- Spacer and safety catch inside a soft mount that carries a camera plate on a drone; six a craft, 1,800 a year.
- Stack from the top: camera plate, 3 mm thick with an 8.4 mm hole; silicone cup, 6.5 mm high; body plate, 2.5 mm thick with a 15.2 mm hole that the cup's neck fills; foam washer, 2 mm thick and 18 mm across.
- Cup and washer have an 11.8 mm bore.
- An M8 × 12 button-head bolt with a 5 mm hexagon socket comes from above.
- The soft stack wants 0.5 to 0.7 mm of squeeze, however hard the bolt is tightened.
- Load: 10 N a mount at worst. If the silicone tears, the camera must stay on.

Left to itself, the bolt would crush the silicone as far as the fitter liked. So the sleeve's end butts against the camera plate, and its length sets the squeeze. The free stack is 6.5 + 2.5 + 2 = 11 mm, the sleeve 10.4 mm, which leaves 0.6 mm.

A flange 18 mm wide and 1 mm thick backs the whole foam washer. It can't pass the body plate's 15.2 mm hole, so it holds the camera if the cup tears. The barrel is 11.6 mm across, free in the 11.8 mm bore, with a 0.3 mm chamfer to lead it in.

Inside is an M8 thread; the bolt engages 9 mm of it. The lower end is a dome with a 5 mm hexagon socket, the same key as the bolt's, so two equal keys tighten the joint. All of it but the hexagon is round, so it is turned from 6061-T6 aluminium and the socket broached.

The model, in build123d:

```python
"""Damper sleeve."""

from build123d import *

PLATE = 2.5  # body plate
DAMPER_H = 6.5
DAMPER_WASHER_D, DAMPER_WASHER_T = 18, 2  # foam; the sleeve's flange is as wide, so it can't pass the body plate
DAMPER_SQUEEZE = 0.6  # the sleeve is so much shorter than the free stack
DAMPER_SLEEVE_D = 11.6
DAMPER_SLEEVE_L = DAMPER_H + PLATE + DAMPER_WASHER_T - DAMPER_SQUEEZE
DOME_D, DOME_H, DOME_FLAT, DOME_FLANGE, DOME_KEY = 14, 4.8, 8, 1, 5
DAMPER_THREAD, DAMPER_PILOT, DAMPER_TAP_L = 10.9, 6.8, 12.8  # the M8 hole
LEAD_IN = 0.3

with BuildPart() as sleeve:
    with BuildSketch(Plane.XZ):
        with BuildLine():
            Polyline((DOME_FLAT / 2, -DOME_H), (0, -DOME_H), (0, DAMPER_SLEEVE_L), (DAMPER_SLEEVE_D / 2 - LEAD_IN, DAMPER_SLEEVE_L),
                     (DAMPER_SLEEVE_D / 2, DAMPER_SLEEVE_L - LEAD_IN), (DAMPER_SLEEVE_D / 2, 0), (DAMPER_WASHER_D / 2, 0), (DAMPER_WASHER_D / 2, -DOME_FLANGE),
                     (DOME_D / 2, -DOME_FLANGE))
            RadiusArc((DOME_D / 2, -DOME_FLANGE), (DOME_FLAT / 2, -DOME_H), DOME_D / 2)
        make_face()
    revolve(axis=Axis.Z)
    with Locations((0, 0, DAMPER_SLEEVE_L)):
        Hole(DAMPER_PILOT / 2, DAMPER_TAP_L)
        Hole(8 / 2, DAMPER_THREAD)  # M8
    with BuildSketch(Plane.XY.offset(-DOME_H)):
        RegularPolygon(DOME_KEY / 2, 6, major_radius=False)
    extrude(amount=DOME_H + 1, mode=Mode.SUBTRACT)

result = sleeve.part
```
